Please design the bolt that blocks a tool changer's lock plate until the user pulls it back. It slides radially; distances count outward from the seat of its housing.

The hardened steel plate's rim stands at 0.2 mm, with a notch 3.2 wide and 3.2 deep. The housing guides the bolt in a 2.6 mm bore from 0.5 mm on, and in a 3.2 mm bore from 25.7 to its end at 33.5. At rest a slide's lug fills 9 to 15, also bored 2.6. Moving out 3 mm, the lug must take the bolt with it and free the plate; a spring, 3.4 mm inside, returns the lug from its outer face. A set screw in the lug at 11.5, with a 1.5 mm dog point, can tie the bolt to it.

A thumb on the locked lever pushes the bolt sideways with 75 N. 500 a year, greased.

One straight rod does it, with two diameters. The 2.5 mm front runs through the lug and bites 2.4 mm into the notch; after 3 mm of travel it is 0.6 mm clear of the rim. From the lug's outer face on, the rod is 3.1 mm thick, so the lug pulls it out by that shoulder. The tail still fits inside the spring.

On the way back the dog point carries it. The groove for it is 1.85 mm wide and 1.7 mm across at the bottom.

The plate pushes about 1.5 mm from the bore's edge: 75 N × 1.5 mm bends the rod to 73 MPa there, and to about 140 MPa in the groove. Wear against a hard notch matters more, so it is 420 stainless, hardened. A sawn length of rod is chamfered and grooved, hardened, ground to its two diameters and blackened. At 40 mm long it sticks out behind the housing.

The model, in build123d:

```python
"""Latch bolt. Z points outward from its tip, which at rest stands 2.2 mm inside the housing's seat."""

from build123d import *

EDGE = 0.3
LEAD_IN = 0.5
BODY_D = 90
LATCH_SEAT_R = 44.8
BOLT_D = 2.5
BOLT_L = 40
BOLT_BITE = 2.4
TAIL_D = 3.1  # its shoulder stops on the slide's lug
BOLT_GROOVE_D, BOLT_GROOVE_W = 1.7, 1.85  # takes the set screw's dog point
LUG_AT = 9
LUG_L = 6
SET_SCREW_AT = 11.5
BOLT_TIP = BODY_D / 2 - LATCH_SEAT_R - BOLT_BITE
BOLT_SHOULDER = LUG_AT + LUG_L - BOLT_TIP


def section(*points):
    """Half of a round piece's section, as (radius, z)."""
    with BuildSketch(Plane.XZ) as half:
        Polygon(*points, align=None)
    return half.sketch


def rim(part, d, z):
    """The round edge of diameter d at height z."""
    return [e for e in part.edges().filter_by(GeomType.CIRCLE) if abs(2 * e.radius - d) < 1e-3 and abs(e.arc_center.Z - z) < 1e-3]


groove = SET_SCREW_AT - BOLT_TIP - BOLT_GROOVE_W / 2
with BuildPart() as bolt:
    revolve(section(
        (0, 0), (BOLT_D / 2, 0), (BOLT_D / 2, groove), (BOLT_GROOVE_D / 2, groove), (BOLT_GROOVE_D / 2, groove + BOLT_GROOVE_W),
        (BOLT_D / 2, groove + BOLT_GROOVE_W), (BOLT_D / 2, BOLT_SHOULDER), (TAIL_D / 2, BOLT_SHOULDER), (TAIL_D / 2, BOLT_L), (0, BOLT_L)), Axis.Z)
    chamfer(rim(bolt, BOLT_D, 0), LEAD_IN)
    chamfer(rim(bolt, TAIL_D, BOLT_L), EDGE)

result = bolt.part
```
